A metal cap closes on a flat plate, and this seal keeps dust and water jets (IP65) out of the joint between -25 and 75 °C; the cap is taken off and refitted at service. Measured from the cap's axis, the seal lies in a rebate 1.3 mm deep whose outer wall is a half circle of 29.95 mm radius on one side and runs square on the other, at y = ±29.95 mm and x = 33.2 mm, with its two corners rounded to 3 mm radius. The rebate's floor is only 1.4 mm wide round the half circle and along most of both sides, two lugs stand inside with their outer faces at y = ±26.2 mm, and the rim closes metal to metal; 2,000 a year.

The rim sets the gap at 1.3 mm, so thickness decides the squeeze. A sheet of 2 mm gives 0.7 / 2 = 35 %, which soft closed-cell EPDM foam takes without forcing the cap open. It is die-cut in one closed loop, so there is no butt joint to leak. An adhesive back keeps it in the cap when the cap comes off.

The loop follows the rebate 0.1 mm inside its wall, with 3 mm corners on the square side.

A strip only as wide as the narrow floor would be thinner than it is tall and would tip over. I make it 3 mm wide. Where the floor is narrow, 1.3 mm of that is squeezed and the rest hangs free inside. More width would meet the lugs, which stand 0.65 mm from its inner edge.

The part in CadQuery (millimetres):

```python
"""Cap gasket."""

import cadquery as cq

RIB_TOP = 34
REAR_CORNER = 3
GASKET_T = 2
GASKET_W = 3
CAP_LIP = 0.8
CAP_D = 61.5
GLAND_FACE = RIB_TOP


def cap_blank(inset, front):
    r = CAP_D / 2 - inset
    return (
        cq.Workplane("XY")
        .moveTo(0, r)
        .threePointArc((-r, 0), (0, -r))
        .lineTo(front, -r)
        .lineTo(front, r)
        .close()
        .extrude(GASKET_T)
        .edges("|Z and >X")
        .fillet(REAR_CORNER)
    )


GASKET_INSET = CAP_LIP + 0.1

gasket = cap_blank(GASKET_INSET, GLAND_FACE - GASKET_INSET).cut(
    cap_blank(GASKET_INSET + GASKET_W, GLAND_FACE - GASKET_INSET - GASKET_W)
)

result = gasket
```
